- Shell over the back of a humanoid robot's left hand; a palm cover closes the other side.
- Datum: the wrist's roll axis, x; z up the arm, y toward the palm.
- Hand frame: outer face at y = -13, with M2.5 fixing points at (x, z) = (-8.75, -64) and (10.75, -64).
- The palm cover meets it at y = -9.
- A plate is glued on its back and stands 1.6 mm out. It covers both fixing points and has no holes there.
- Wrist actuator: 40 mm across, on the x axis from x = -19 to 25.
- The wrist's link holds the actuator at its x = -19 end and comes in from above, down to z = -13. The hand rolls ±60° against it.
- Finger joints turn at z = -95 and reach up to z = -87.5.
- Takes knocks against shelves and boxes. It must come off with a hand key.
- 100 a year.

The shell follows the shape of a hand, and there is one left one per robot, so it is printed in PA12 and painted. The wall is 2.5 mm, thick enough for knocks and light on the end of an arm.

Its back bulges from 19 mm at the knuckles to 26 mm at the wrist, which leaves about 3.5 mm over the actuator's middle and 2 mm at its x = 25 end. Above the wrist it closes in a round end. At the fingers it stays open and stops at z = -86, 1.5 mm short of the moving joints.

The corner beyond x = -14.5 and above z = -12 is cut away, so the wrist's link can enter and the hand can roll.

Two posts of 9.5 mm stand on the frame. Each M2.5 screw sits at the bottom of a 5.4 mm well, with 3 mm of nylon under its head, so short screws do and no head stands out. The edge stops 0.3 mm before the joint plane.

A plate without holes closes both wells, and the shell then doesn't come off with a hand key. So the plate's designer is asked for two 6 mm holes along y, at (x, z) = (-8.75, -64) and (10.75, -64); the need is met only with them. They are 0.6 mm wider than the wells, which stay clear for key and screws even if the plate is glued on 0.3 mm out of place.

The part in build123d (millimetres):

```python
"""Left hand back."""

import functools
import math
from bisect import bisect
from itertools import accumulate
from build123d import *

LEFT, RIGHT = -1, 1
WALL, SEAM = 2.5, 0.6
HEAD_ROWS = [(1412, -92, 72, -46, 46, 2.1), (1428, -98, 79, -54, 54, 2.1), (1450, -101, 85, -64, 64, 2.2), (1480, -101, 94, -73, 73, 2.2),
             (1520, -100, 105, -80, 80, 2.2), (1555, -95, 106, -80, 80, 2.2)]
CROWN = 79
COLLAR_ROWS = [(1338, -39, 124, -80, 80, 2.3), (1358, -32, 106, -64, 64, 2.2), (1374, -21, 88, -51, 51, 2.1), (1386, -17, 75, -46, 46, 2)]
TORSO_ROWS = [(1002, -76, 132, -104, 104, 2), (1060, -76, 132, -106, 106, 2.1), (1110, -77, 134, -119, 119, 2.7), (1170, -82, 140, -132, 132, 3),
              (1235, -84, 144, -146, 146, 3.3),
              (1295, -72, 140, -149, 149, 3.6), (1335, -52, 126, -146, 146, 3.6), (1355, -26, 106, -134, 134, 3.4), (1365, 2, 84, -112, 112, 3)]
BELLY_ROWS = [(915, -26, 84, -62, 62, 2.2), (924, -48, 104, -80, 80, 2.1), (945, -63, 119, -92, 92, 2), (980, -69, 125, -97, 97, 2),
              (1030, -69, 125, -97, 97, 2), (1088, -69, 125, -97, 97, 2)]
APRON_ROWS = [(815, -72, -20, -20, 20, 2.5), (860, -86, -10, -25, 25, 3), (900, -86, -10, -26, 26, 3), (950, -74, -10, -26, 26, 3)]
THIGH_ROWS = [(-370, -57, 55, -46, 55, 3.6), (-320, -71, 44, -52, 56, 3.4), (-260, -84, 39, -68, 57, 3.4), (-200, -91, 43, -85, 57, 3.9),
              (-138, -94, 55, -90, 57, 4.2), (-80, -101, 76, -87, 56, 3.7), (-25, -101, 83, -76, 50, 3), (0, -98, 83, -71, 44, 3)]
THIGH_CROWN, KNEE_CAP = 82, 56
SHIN_ROWS = [(-342, -32, 25, -34, 34, 2.6), (-322, -35, 29, -37, 37, 2.6), (-290, -41, 46, -43, 43, 2.8), (-245, -47, 59, -49, 49, 3),
             (-200, -52, 60, -53.5, 53.5, 3.6), (-150, -56, 58, -55, 55, 4), (-100, -60, 52, -55, 55, 3.7), (-55, -62, 42, -55, 55, 3),
             (4, -64, 36, -55, 55, 2.9)]
SHOULDER_ROWS = [(-128, -50, 54, -48, 48, 2.1), (-107, -54, 62, -48, 48, 2.8), (-80, -58, 63.5, -49, 49, 2.9), (-40, -64, 66, -51, 51, 3),
                 (0, -66, 67, -51, 51, 3.4)]
SHOULDER_CROWN = 50
BICEPS_ROWS = [(-296, -45, 48, -56, 44, 4.4), (-262, -46, 49, -56, 45, 4.4), (-225, -47, 49, -55, 46, 3.6), (-175, -49, 50, -50, 48, 2.3),
               (-129, -50, 53, -48, 48, 2.1)]
CUFF_ROWS = [(-112, -45, 43, -43, 45, 2), (-85, -48, 43, -44, 57, 2.3), (-55, -50, 44, -45, 62, 3), (0, -42, 42, -45, 63, 4)]
FOREARM_ROWS = [(-262, -33, 35, -27, 27, 2.5), (-230, -37, 44, -33, 33, 2.4), (-190, -40, 47, -37, 37, 2.3), (-150, -43, 45, -40, 40, 2.2),
                (-113, -45, 43, -43, 43, 2)]
PALM_ROWS = [(-86, -42, 44, -19, 17, 6), (-60, -43, 45, -20, 22, 5.5), (-30, -41, 44, -23, 25, 4.5), (0, -36, 38, -26, 26, 4)]
PACK_ROWS = [(86, 1040, 1348, -72, 72, 3), (110, 1024, 1350, -92, 92, 3.5), (135, 1024, 1349, -96, 96, 4.4), (160, 1036, 1342, -91, 91, 5.5),
             (182, 1046, 1332, -80, 80, 6), (189, 1056, 1320, -69, 69, 5), (192, 1080, 1294, -46, 46, 4)]
FOOT_ROWS = [(-140, -32, 40, -52, 52, 2.6), (-105, -40, 48, -52, 52, 2.6), (-60, -48, 56, -46, 46, 2.8), (0, -48, 56, -44, 44, 3),
             (40, -52, 60, -47, 47, 3), (60, -54, 62, -47, 47, 3)]
TOE, HEEL = 50, 42


def section(z, x0, x1, y0, y1, n, corner=0):
    """A closed outline at height z, between an ellipse and a rectangle; corner makes its front inner quarter fuller."""
    turns = [k * math.pi / 200 for k in range(401)]
    full = lambda c, t: math.copysign(abs(c) ** (2 / (n + corner * (t > 1.5 * math.pi))), c) if abs(c) > 1e-9 else 0
    fine = [Vector((x0 + x1 - (x1 - x0) * full(math.cos(t), t)) / 2, (y0 + y1 - (y1 - y0) * full(math.sin(t), t)) / 2, z) for t in turns]
    run = [0, *accumulate((b - a).length for a, b in zip(fine, fine[1:]))]
    spots = [(bisect(run, s := run[-1] * (k + 0.37) / 24) - 1, s) for k in range(24)]
    points = [fine[i] + (fine[i + 1] - fine[i]) * ((s - run[i]) / (run[i + 1] - run[i])) for i, s in spots]
    return Wire([Edge.make_spline(points, periodic=True, parameters=list(range(25)))])


def even(rows):
    """Rows at even steps, on curves that pass through the given ones and never overshoot them."""
    steps = [math.hypot(b[0] - a[0], max(abs(v - u) for u, v in zip(a[1:5], b[1:5]))) for a, b in zip(rows, rows[1:])]
    rates = [[(v - u) / h for u, v in zip(a, b)] for a, b, h in zip(rows, rows[1:], steps)]
    slopes = [rates[0], *([2 * p * q / (p + q) if p * q > 0 else 0 for p, q in zip(a, b)] for a, b in zip(rates, rates[1:])), rates[-1]]
    out, count = [], min(max(round(sum(steps) / 16), 12), 30)
    for i in range(count):
        s, k = i * sum(steps) / (count - 1), 0
        while k < len(steps) - 1 and s > steps[k]:
            s, k = s - steps[k], k + 1
        t, h = s / steps[k], steps[k]
        out.append([(1 + 2 * t) * (1 - t) ** 2 * a + t * (1 - t) ** 2 * h * p + t * t * (3 - 2 * t) * b + t * t * (t - 1) * h * q for a, b, p,
                    q in zip(rows[k], rows[k + 1], slopes[k], slopes[k + 1])])
    return out


def closing(row, depth, powers):
    """Rows that round an end off over depth; the powers say how long each of its two widths stays full."""
    z, x0, x1, y0, y1, n = row
    out = []
    for t in (0.25, 0.5, 0.7, 0.85, 0.94, 0.98, 0.996):
        a, b = ((high - low) / 2 * (1 - t**p) ** (1 / p) for low, high, p in zip((x0, y0), (x1, y1), powers))
        out.append((z + depth * t, (x0 + x1) / 2 - a, (x0 + x1) / 2 + a, (y0 + y1) / 2 - b, (y0 + y1) / 2 + b, n))
    return out


def skin(rows, wall=0, start=None, end=None, at=Plane.XY, corner=0):
    """A smooth solid through rows. start, end: "shut", (depth, power, power) for a round end, or None for an open one. With wall: the room inside, which runs past open ends."""
    if wall:
        near = [(rows[max(k - 1, 0)], rows[min(k + 1, len(rows) - 1)]) for k in range(len(rows))]
        rows = [(r[0], *(r[i] + wall * min(math.hypot(1, (b[i] - a[i]) / (b[0] - a[0])), 3) * (1 if i % 2 else -1) for i in range(1, 5)), r[5]) for r,
                (a, b) in zip(rows, near)]
    for way, how in ((-1, start), (1, end)):
        *rest, last = rows[::way]
        if isinstance(how, tuple):
            rows = [*rest, last, *closing(last, way * (how[0] - wall), how[1:])][::way]
        else:
            rows = [*rest, (last[0] + way * (-wall if how else bool(wall)), *last[1:])][::way]
    return Solid.make_loft([at * section(*r, corner) for r in even(rows)])


BACKWARD = Plane((0, 0, 0), x_dir=(0, 0, 1), z_dir=(1, 0, 0))  # for rows that run along x
SKINS = {
    "head": dict(rows=HEAD_ROWS, end=(CROWN, 2.1, 2.1)),
    "collar": dict(rows=COLLAR_ROWS),
    "apron": dict(rows=APRON_ROWS, start=(25, 2, 2)),
    "torso": dict(rows=TORSO_ROWS, end="shut"),
    "pack": dict(rows=PACK_ROWS, end="shut", at=BACKWARD),
    "belly": dict(rows=BELLY_ROWS, start="shut"),
    "thigh": dict(rows=THIGH_ROWS, start=(KNEE_CAP, 2, 3.6), end=(THIGH_CROWN, 2.1, 2.6), corner=3.5),
    "shin": dict(rows=SHIN_ROWS),
    "foot": dict(rows=FOOT_ROWS, start=(TOE, 2.4, 2.2), end=(HEEL, 4, 2.2), at=BACKWARD),
    "shoulder": dict(rows=SHOULDER_ROWS, end=(SHOULDER_CROWN, 5, 2)),
    "biceps": dict(rows=BICEPS_ROWS),
    "cuff": dict(rows=CUFF_ROWS, end=(38, 2, 12)),
    "forearm": dict(rows=FOREARM_ROWS),
    "palm": dict(rows=PALM_ROWS, end=(26, 5, 2)),
}


@functools.cache
def form(name, wall=0):
    return skin(wall=wall, **SKINS[name])


SHEET = {"x": Plane.YZ, "y": Plane.XZ, "z": Plane.XY}  # outlines are drawn in (y, z), (x, z) and (x, y)
AXIS = {"x": Vector(1, 0, 0), "y": Vector(0, 1, 0), "z": Vector(0, 0, 1)}
FAR = 2000
CLEAR = {2: 2.4, 2.5: 2.9, 3: 3.4, 4: 4.5, 5: 5.5, 6: 6.6}


def spot(axis, point, level):
    """The point in space at that level along the axis."""
    return SHEET[axis].from_local_coords(point) + AXIS[axis] * level


def belt(*pegs, grow=0):
    """The face inside a band drawn anticlockwise round pegs (x, y, radius); it passes inside those of negative radius."""
    pegs = [(x, y, r + grow) for x, y, r in pegs]
    ways = [math.atan2(b[1] - a[1], b[0] - a[0]) + math.asin((a[2] - b[2]) / math.dist(a[:2], b[:2])) for a, b in zip(pegs, pegs[1:] + pegs[:1])]
    on = lambda peg, way: Vector(peg[0] + peg[2] * math.sin(way), peg[1] - peg[2] * math.cos(way))
    edges = []
    for k, peg in enumerate(pegs):
        turn = math.copysign((math.copysign(1, peg[2]) * (ways[k] - ways[k - 1])) % math.tau, peg[2])
        if abs(peg[2] * turn) > 1e-5:
            edges.append(Edge.make_three_point_arc(on(peg, ways[k - 1]), on(peg, ways[k - 1] + turn / 2), on(peg, ways[k])))
        edges.append(Edge.make_line(on(peg, ways[k]), on(pegs[(k + 1) % len(pegs)], ways[k])))
    return Face(Wire(edges))


def oblong(u0, u1, v0, v1, r=0):
    return belt((u0 + r, v0 + r, r), (u1 - r, v0 + r, r), (u1 - r, v1 - r, r), (u0 + r, v1 - r, r))


def pad(axis, outline, low=-FAR, high=FAR, mode=Mode.ADD):
    """Extrudes an outline between two levels along an axis."""
    extrude(Pos(AXIS[axis] * low) * (SHEET[axis] * outline), amount=high - low, dir=AXIS[axis], mode=mode)


def pocket(axis, outline, low=-FAR, high=FAR):
    pad(axis, outline, low, high, Mode.SUBTRACT)


def rods(axis, points, d, a, b):
    return [Solid.make_cylinder(d / 2, abs(b - a), Plane(spot(axis, p, min(a, b)), z_dir=AXIS[axis])) for p in points]


def holes(axis, points, d, a=-FAR, b=FAR):
    add(rods(axis, points, d, a, b), mode=Mode.SUBTRACT)


def handed(side):
    """Pieces are drawn for the left side; the right one is their mirror image."""
    if side == RIGHT:
        mirror(about=Plane.XZ, mode=Mode.REPLACE)


WRIST_FACE = -19
DIGIT_Y = -1
DIGIT_HALF = 8
SWING_AT = (-34, -33)
PALM_IN, PALM_OUT = DIGIT_Y - DIGIT_HALF, DIGIT_Y - DIGIT_HALF - 4
HAND_POSTS = [(-8.75, -64), (10.75, -64)]
PALM_POSTS = [(34, -34)]
POST = 9.5
SUNK = 3
HALF_SEAM = SEAM / 2


def posts(axis, points, face, way):
    return rods(axis, points, POST, face, face + way * 220)


def hollow(name, *stay):
    """Takes the room out of a skin, but for the posts that stay."""
    room = form(name, WALL)
    add(room.cut(*stay) if stay else room, mode=Mode.SUBTRACT)


def keep(axis, outline, low=-FAR, high=FAR):
    pad(axis, outline, low, high, Mode.INTERSECT)


def between(u0=-FAR, u1=FAR, v0=-FAR, v1=FAR):
    return oblong(u0, u1, v0, v1)


side = LEFT
way = -1

points, face = (PALM_POSTS, PALM_IN) if way > 0 else (HAND_POSTS, PALM_OUT)
with BuildPart() as cover:
    add(form("palm"))
    keep("z", between(-FAR, FAR, *sorted((PALM_IN + way * HALF_SEAM, way * FAR))))
    hollow("palm", *posts("y", points, face, way))
    pocket("y", between(u1=WRIST_FACE + 4.5, v0=-12))
    if way > 0:
        pocket("y", between(u1=SWING_AT[0] + 9, v0=-58))
        add(rods("y", points, POST, face, face + 1))
    holes("y", points, CLEAR[2.5])
    holes("y", points, 5.4, face + way * SUNK, face + way * FAR)
    handed(side)

result = cover.part
```
